Each of two batteries in a mobile robot needs a seat that keeps its foot from shifting. The battery is 65 × 151 mm and 111 mm high, weighs 3.2 kg and has lower edges rounded to 2 mm. A separate strap holds its top.

The seat is fixed to a 3 mm aluminium floor and centred under the battery. Neighbouring parts leave it 80 mm across the battery's width and 195 mm along its length. Reckon with 1 g in any level direction, so 31 N.

Battery lengths vary a little. Foam pads, 3 mm thick and 40 × 14 mm, will be stuck inside at both ends and should be squeezed by about a third. The battery must lift straight out. Spilt acid is unlikely, but the seat should be easy to wipe. Two a year.

A shallow tray does this in one piece. It is a laser-cut blank of 2 mm 5052-H32 with four lips bent up, the short ones first. The same metal family as the floor means that it can be welded down, with no screw heads under the battery.

The lips reach 20 mm above the underside, enough to hold the foot while the strap holds the top. The side lips are 130 mm long and stand 1 mm clear of the battery, so it drops in easily. The end lips stand 2 mm clear, which squeezes the 3 mm pads by a third. They are 44 mm long, just more than a pad. With 31 N at a pad's mid-height, about 10 mm up, an end lip sees 310 / 29 mm³ = 11 MPa.

The lips don't meet, so the corners need no welding and can be wiped out. The 2 mm inside bend suits the battery's rounded edges. Overall the tray is 71 × 159 mm.

CAD program (CadQuery, mm):

```python
"""Battery cradle."""

import cadquery as cq

SHEET, BEND_R = 2, 2  # the tray's thickness and inside bend radius
BATTERY_L = 151
BATTERY_W = 65
CRADLE_H, CRADLE_SIDE_L, CRADLE_END_L, CRADLE_PLAY = 20, 130, 44, 1  # a tray with four lips
LIP_PLAY = 2
CRADLE_LIPS = ((BATTERY_W + SHEET) / 2 + CRADLE_PLAY, (BATTERY_L + SHEET) / 2 + LIP_PLAY)  # the middle planes of its side and end lips
UP = (True, True, False)


def bent_strip(x, width):
    """Sheet bent up into a lip at either end, with the lips' middle planes at -x and x; it is as wide in y."""
    inside = (
        cq.Workplane("XY", origin=(0, 0, SHEET))
        .box(2 * x - SHEET, width, CRADLE_H, centered=UP)
        .edges("|Y and <Z")
        .fillet(BEND_R)
    )
    return (
        cq.Workplane("XY")
        .box(2 * x + SHEET, width, CRADLE_H, centered=UP)
        .edges("|Y and <Z")
        .fillet(BEND_R + SHEET)
        .cut(inside)
    )


sides, ends = (bent_strip(x, length) for x, length in zip(CRADLE_LIPS, (CRADLE_SIDE_L, CRADLE_END_L)))
cradle = (
    cq.Workplane("XY")
    .box(*[2 * (x - SHEET / 2 - BEND_R) for x in CRADLE_LIPS], SHEET, centered=UP)
    .union(sides)
    .union(ends.rotate((0, 0, 0), (0, 0, 1), 90))
)

result = cradle
```
